A robot hand grips with one fixed and one moving finger. Design the moving one. Origin: its pivot, at the horn's outer face; x forward, y away from the fixed finger, z toward the servo.

- Horn: hub 7.2 mm across and 3.7 mm high, with an arm 18 mm long, 4.8 mm wide and 1.5 mm thick at the outer face. One 2 mm screw goes through the pivot into the servo's shaft.
- The palm's underside is at z = 4.3, and the finger sweeps below it through 65°. At the finger's own level the palm leaves 7.4 mm of room behind the pivot and on its −y side.
- Gripped object: a rubber roller 20 mm across, its axis at x = 57.5, y = −10.5 where z = 5.5, leaning 6° in the x–z plane with its top toward the palm. It spans z = −2 to 16.
- Two rubber strips, 6 × 15 × 1.5 mm, are glued on to face the roller.
- Servo torque: 0.075 N m in use, 0.15 N m at stall.
- Indoors. 30 fingers a year.

Under the palm there are only 4.3 mm above the horn's face, yet the roller stands 18 mm tall. The finger is therefore a flat bar 5.8 mm thick that grows into a taller jaw at its tip. The bar's top stays 0.5 mm below the palm.

The horn lies in a pocket cut to its outline, so the arm carries the torque. A 2 mm floor remains under the central screw.

The jaw is 16.5 mm high and has a vee of 140°, tilted 6° to match the roller. Each flank takes one rubber strip, so the roller touches along two lines and can't swing.

At stall the tip pushes with 0.15 N m / 57.5 mm = 2.6 N. Where the bar leaves the hub it is about 7.6 mm wide, which gives 2.6 × 38.5 / 56 mm³ = 1.8 MPa.

It is printed in PLA, flat, with the pocket upward. The layers then run along the bar and nothing needs support.

The part in CadQuery (millimetres):

```python
"""Moving finger, drawn in the hand's axes: the brief's origin lies at (12, 10.5, -5.5), and the directions are the same."""

from math import cos, radians, tan
import cadquery as cq

HORN_PLAY = 0.15
LEVER_L = 18
LEVER_W = 4.8
LEVER_HUB_D = 7.2
CLEAR_2 = 2.4
HAND_Z0 = -7.5
FINGER_T = 5.8
HAND_WEB = 2  # the pocket's floor, under the centre screw's head
PIVOT, HUB_R, GRIP_HORN_ANGLE = (12, 10.5), 7, 25
JAW_Y, JAW_X0, JAW_X1, JAW_TOP, JAW_RIDGE, JAW_BASE = 10, 63, 78, 9, 3.4, 9
JAW_RAMP, JAW_TIP, KNEE_R, FINGER_BEVEL = 5, 2.4, 8, 0.8
VEE_ANGLE = 20
PAD_H = 15
PAD_T = 1.5
PAD_SQUEEZE = 0.1
FINGER_OUTER = [(55.5, 24), (71, 16.5), (JAW_X1, JAW_Y + JAW_TIP)]
FINGER_INNER = [(JAW_X1, JAW_Y), (JAW_X0, JAW_Y), (61, 14), (54, 17)]
FINGER_ROOT = [(31, 15), (16, 5), (9, 16.5), (21, 22)]  # the moving finger round its hub
ROLLER_D = 20
STYLUS_X = 69.5
STYLUS_LEAN = 6
VEE_Y = (ROLLER_D / 2 - PAD_SQUEEZE + PAD_T) / cos(radians(VEE_ANGLE))  # the bottom of a jaw's vee
VEE = cq.Location((STYLUS_X, 0, 0), (0, -STYLUS_LEAN, 0))  # its axis, in the hand


def lever(plane, height, play=0):
    tip = LEVER_L - LEVER_W / 2
    width = LEVER_W + 2 * play
    hub = cq.Workplane(plane).circle(LEVER_HUB_D / 2 + play).extrude(height)
    arm = cq.Workplane(plane).center(tip / 2, 0).slot2D(tip + width, width).extrude(height)
    return hub.union(arm)


def finger_body(root):
    """A finger on the +y side, from its root to the jaw, which leans in to a ridge."""
    top = HAND_Z0 + FINGER_T
    knees = FINGER_OUTER[:2] + FINGER_INNER[2:]
    body = (
        cq.Workplane("XY", origin=(0, 0, HAND_Z0))
        .polyline(FINGER_OUTER + FINGER_INNER + root)
        .close()
        .extrude(JAW_TOP - HAND_Z0)
        .edges("|Z")
        .filter(lambda e: (round(e.Center().x, 3), round(e.Center().y, 3)) in knees)
        .fillet(KNEE_R)
    )
    lean = (
        cq.Workplane("YZ")
        .polyline([(JAW_Y + JAW_BASE, top), (4 * JAW_Y, top), (4 * JAW_Y, JAW_TOP), (JAW_Y + JAW_RIDGE, JAW_TOP)])
        .close()
        .extrude(JAW_X1)
    )
    ramp = (
        cq.Workplane("XZ")
        .polyline([(0, top), (JAW_X0 - JAW_RAMP, top), (JAW_X0, JAW_TOP), (0, JAW_TOP)])
        .close()
        .extrude(-4 * JAW_Y)
    )
    half = (VEE_Y - JAW_Y + 1) / tan(radians(VEE_ANGLE))
    vee = (
        cq.Workplane(cq.Plane(VEE))
        .polyline([(0, VEE_Y), (-half, JAW_Y - 1), (half, JAW_Y - 1)])
        .close()
        .extrude(PAD_H, both=True)
    )
    return body.cut(lean).cut(ramp).cut(vee)


# the lower edges of the finger's outer flank
finger = (
    finger_body(FINGER_ROOT)
    .faces()
    .filter(lambda f: f.normalAt().y > 0.1)
    .edges("<Z")
    .chamfer(FINGER_BEVEL)
)

pivot = cq.Workplane("XY", origin=(*PIVOT, HAND_Z0))
finger = finger.union(pivot.circle(HUB_R).extrude(FINGER_T))
finger = finger.cut(pivot.circle(CLEAR_2 / 2).extrude(FINGER_T))

# the grip horn's pocket
pocket = cq.Plane(cq.Location((*PIVOT, HAND_Z0 + HAND_WEB), (0, 0, GRIP_HORN_ANGLE)))
finger = finger.cut(lever(pocket, FINGER_T, HORN_PLAY))

result = finger
```
